Please design the sliding sleeve that locks a folding antenna mast upright. Distances run along the mast from its pivot.

The sleeve slides on a shank of 5.95 diameter. At 17.5 the shank steps to 6.6, and from 23 to 26 it has a head of 8.1. A spring of 8 mm outside diameter pushes from that head toward the pivot. It gives 6 N at 6 mm length and 3.5 N at 10 mm.

While the mast swings, the sleeve's end rides on a round fork at 9.5. With the mast upright it drops into a seat 10 mm in diameter, with its floor at 5.5. Fingers lift it again to fold the mast, outdoors and perhaps in gloves.

In a hard landing the mast pushes the sleeve sideways against its seat with about 100 N. There are two per aircraft, so 300 a year.

Every surface is round about the mast, so this is a turned part. 6061-T6 is light and, once anodised, slides well enough for hand use.

The outside is 9.95, which leaves 0.05 of play in the seat, so the antenna hardly rocks. The lower 7.5 mm has a 6.0 bore that runs on the shank and passes the sideways load into it. Above that the bore opens to 8.2. The step is the spring's ledge, and the shank's head slides inside. The wall there is 0.9; it guards the spring and carries only the fingers' lift.

With the sleeve riding on the fork, the ledge stands at 17. It can lift 0.5 more before the shank's step stops it. A length of 20.5 brings the top level with the head's end at 26 when locked, so the spring is covered. An 11.5 lip, 2 mm high, gives fingers a hold. A 0.3 chamfer leads the end into its seat.

The model, in FreeCAD:

```python
"""Mast lock. Heights run from the sleeve's lower end, which stands 5.5 from the mast's pivot when locked and 9.5 when it rides on the fork."""

import FreeCAD as App
import Part
from FreeCAD import Vector

LEAD_IN = 0.3
FORK_SEAT_D = 10
LOCK_BORE, LOCK_ROOM, LOCK_LEDGE, LOCK_L, LOCK_LIP_D, LOCK_PLAY = 6, 8.2, 7.5, 20.5, 11.5, 0.05
LOCK_R = (FORK_SEAT_D - LOCK_PLAY) / 2
LOCK_OUTSIDE = [(LOCK_R - LEAD_IN, 0), (LOCK_R, LEAD_IN), (LOCK_R, LOCK_L - 2), (LOCK_LIP_D / 2, LOCK_L - 2), (LOCK_LIP_D / 2, LOCK_L - LEAD_IN), (LOCK_LIP_D / 2 - LEAD_IN, LOCK_L)]


def section(profile):
    """Half the section of a round piece, from (radius, height) points."""
    points = [Vector(r, 0, z) for r, z in profile]
    return Part.Face(Part.makePolygon(points + points[:1]))


profile = [*LOCK_OUTSIDE, (LOCK_ROOM / 2, LOCK_L), (LOCK_ROOM / 2, LOCK_LEDGE), (LOCK_BORE / 2, LOCK_LEDGE), (LOCK_BORE / 2, 0)]

result = section(profile).revolve(Vector(0, 0, 0), Vector(0, 0, 1), 360)
Part.show(result)
```
